- One upright at each corner of a 133 mm high instrument case; 100 a year. A 15 kg machine stands on the lid, about 40 N for each post.
- Datum: the case's outer corner at mid-height. x runs inward from the side, y back from the front, z up.
- Top and bottom covers, 1.5 mm thick, fold over the sides with 14 mm lips. Under the lips lie 2.5 mm side panels. Covers and side panels end at y = 4.2, and their cut edges should not show.
- Horizontal rails butt against the post at x = 11.5. Each has an M4 thread in its end, at y = 15, z = ±59.
- Each side panel is held by M3 countersunk screws at y = 26, z = ±57.5.
- The front panel's opening starts at x = 11.5.
- Indoors; the front edge is visible.

The post has to join rails, side and covers, and hide the sheets' edges. Two steps do this. A nose 11.5 mm wide and 4 mm deep runs the full 133 mm and ends 0.2 mm before the sheets. Behind it the body is set back 4 mm from the side, the thickness of lip and side panel together, and 1.5 mm at top and bottom for the covers. It reaches back to y = 32, beyond the side screws.

It is milled from 6061-T6. Milling with the nose down leaves the shoulders sharp, so the sheets lie close.

The 7.5 mm thick body takes countersunk M4 screws into the rails; their heads lie flush under the side panel. The M3 threads run through the full 7.5 mm. Holes and steps are symmetrical about mid-height, so one piece, turned over, fits all four corners. At 40 N strength decides nothing.

The part in build123d (millimetres):

```python
"""Corner post."""

from collections import namedtuple
from math import radians, tan
from build123d import *

PITCH = {2: 0.4, 2.5: 0.45, 3: 0.5, 4: 0.7, 5: 0.8, 6: 1.0, 8: 1.25}
CLEARANCE = {2: 2.4, 2.5: 2.9, 3: 3.4, 4: 4.5, 5: 5.5, 6: 6.6}
SINK = 2.24  # ISO 10642: head diameter over thread diameter
POINT = 118
RIGHT = (1, 0, 0)
FROM_ZERO = (Align.CENTER, Align.CENTER, Align.MIN)
Drilling = namedtuple("Drilling", "at along d depth through finish size reach sink bore", defaults=(True, None, 0, 0, 0, None))


def clear(at, along, m, depth, sunk=False, bore=None):
    return Drilling(at, along, CLEARANCE[m], depth, sink=round(SINK * m, 2) if sunk else 0, bore=bore)


def tapped(at, along, m, length, through=False, bore=None):
    return Drilling(at, along, round(m - PITCH[m], 2), length if through else round(length + 3 * PITCH[m], 1), through, "tap", m, length, bore=bore)


def drill(holes):
    """Cuts a list of holes into the part that is being built."""
    for h in holes:
        with Locations(Plane(h.at, z_dir=h.along)):
            if h.finish:
                Cylinder(h.size / 2, h.reach, align=FROM_ZERO, mode=Mode.SUBTRACT)
            if not (h.finish and h.through):
                Cylinder(h.d / 2, h.depth, align=FROM_ZERO, mode=Mode.SUBTRACT)
            if h.sink:
                Cone(h.sink / 2, 0, h.sink / 2, align=FROM_ZERO, mode=Mode.SUBTRACT)
            if h.bore:
                Cylinder(h.bore[0] / 2, h.bore[1], align=FROM_ZERO, mode=Mode.SUBTRACT)
            if not h.through:
                with Locations((0, 0, h.depth)):
                    Cone(h.d / 2, 0, h.d / 2 / tan(radians(POINT / 2)), align=FROM_ZERO, mode=Mode.SUBTRACT)


def slab(x0, x1, y0, y1, z0, z1, mode=Mode.ADD):
    with Locations((x0, y0, z0)):
        Box(x1 - x0, y1 - y0, z1 - z0, align=Align.MIN, mode=mode)


CASE_H = 133
COVER_T = 1.5
SIDE_T = 2.5
POST_W, POST_NOSE, POST_D = 11.5, 4, 32
RAIL_H = 12
RAIL_SCREW_Y = 15
SIDE_SCREW_Y, SIDE_SCREW_Z = 26, 57.5  # under the covers' lips
RAIL_MID = COVER_T + RAIL_H / 2
POST_CORE = COVER_T + SIDE_T
POST_RAIL_HOLES = [clear((POST_CORE, RAIL_SCREW_Y, s * (CASE_H / 2 - RAIL_MID)), RIGHT, 4, POST_W - POST_CORE, sunk=True) for s in (-1, 1)]
POST_HOLES = POST_RAIL_HOLES + [tapped((POST_CORE, SIDE_SCREW_Y, s * SIDE_SCREW_Z), RIGHT, 3, POST_W - POST_CORE, through=True) for s in (-1, 1)]

with BuildPart() as post:
    slab(0, POST_W, 0, POST_NOSE, -CASE_H / 2, CASE_H / 2)
    slab(POST_CORE, POST_W, POST_NOSE, POST_D, COVER_T - CASE_H / 2, CASE_H / 2 - COVER_T)
    drill(POST_HOLES)

result = post.part
```
